The arm of our card-giving robot is a flat welded frame. This member closes its outer end and carries the three bars that hold the head. One arm a year.

Datum: the centre line of the frame's long bar. The rear bar runs parallel to it, 60 mm away. Both are 8 mm square steel tubes with a 1 mm wall, and they end at this member, forming two square corners with closed outsides. Three bars, also 8 mm square, are welded to its inner side, the one facing the robot's column, at 0, 30 and 60 mm from the datum.

Three wires of 1 mm come along inside the long bar and must leave through the bar at 30 mm, without showing. When a visitor tugs at the head, the member sees about 0.4 N m of bending. It is in plain view.

Wires have to turn the corner unseen, so this member is hollow and open to the long bar. I saw it from 8 mm square mild steel tube with a 1 mm wall, which welds evenly to neighbours of the same wall.

Both ends are mitred at 45°. That closes the corners without caps and leaves a 6 mm square passage round the first of them. Between centre lines it is 60 mm long.

A 5 mm hole through the inner wall, 30 mm along, lets the wires into the middle bar; the weld round that bar hides it. The hole makes this the weakest section. There the section modulus falls from 55 to about 30 mm³, so 0.4 N m gives 13 MPa, far below the steel's 235 MPa yield. The frame is painted after welding.

CAD program (build123d, mm):

```python
"""Spine."""

from collections import namedtuple
from math import dist, radians, tan
from build123d import *

PITCH = {2: 0.4, 3: 0.5, 4: 0.7, 5: 0.8, 6: 1}
LINK_L = 150
ROD = 8
ROD_WALL = 1
ROD_CORNER = 1
LONG_Y = -21
REAR_Y = 39
ELBOW, MIDDLE, TOP = ((LINK_L, y) for y in (LONG_Y, (LONG_Y + REAR_Y) / 2, REAR_Y))  # there the cross bars leave the spine
WIRE_PORT = 5
CUT = Mode.SUBTRACT
UP = (0, 0, 1)
BACK = (0, 1, 0)


def place(origin, z=UP, x=None):
    return Location(Plane(origin=origin, z_dir=z, x_dir=x))


def outline(*points, mode=Mode.ADD):
    clockwise = sum((b[0] - a[0]) * (b[1] + a[1]) for a, b in zip(points, points[1:] + points[:1])) > 0
    Polygon(*(points[::-1] if clockwise else points), align=None, mode=mode)


def half_section(points):
    """The (radius, z) outline of a round piece, to revolve about Z."""
    with BuildSketch(Plane.XZ) as section:
        outline(*points)
    return section.sketch


Bore = namedtuple("Bore", "at along d depth tap ream sink through", defaults=(False, False, 0, False))


def drill(bores):
    for bore in bores:
        r, core = bore.d / 2, (bore.d - PITCH[bore.d] * bore.tap if bore.tap else bore.d) / 2
        mouth = [(0, 0), (bore.sink / 2, 0), (r, bore.sink / 2 - r)] if bore.sink else [(0, 0), (r, 0)]
        if bore.through:
            foot = [(r, bore.depth), (0, bore.depth)]
        else:
            full = bore.depth + (4 * PITCH[bore.d] if bore.tap else 0)
            foot = [(r, bore.depth), (core, bore.depth)] * bore.tap + [(core, full), (0, full + 0.6 * core)]
        add(place(bore.at, bore.along) * Solid.revolve(half_section(mouth + foot).face(), 360, Axis.Z), mode=CUT)


Tube = namedtuple("Tube", "start end mitres bores", defaults=((0, 0), ()))
SPINE = Tube(ELBOW, TOP, (45, -45), [Bore((0, -ROD / 2, MIDDLE[1] - LONG_Y), BACK, WIRE_PORT, ROD_WALL, through=True)])


def square_tube(length, mitres=(0, 0), bores=()):
    with BuildPart() as tube:
        with BuildSketch(Plane.XY.offset(-ROD)):
            RectangleRounded(ROD, ROD, ROD_CORNER)
            Rectangle(ROD - 2 * ROD_WALL, ROD - 2 * ROD_WALL, mode=CUT)
        extrude(amount=length + 2 * ROD)
        for z, mitre, keep in zip((0, length), mitres, (Keep.TOP, Keep.BOTTOM)):
            split(bisect_by=Plane((0, 0, z), z_dir=(-tan(radians(mitre)), 0, 1)), keep=keep)
        drill(bores)
    return tube.part


tube = SPINE

result = square_tube(dist(tube.start, tube.end), tube.mitres, tube.bores)
```
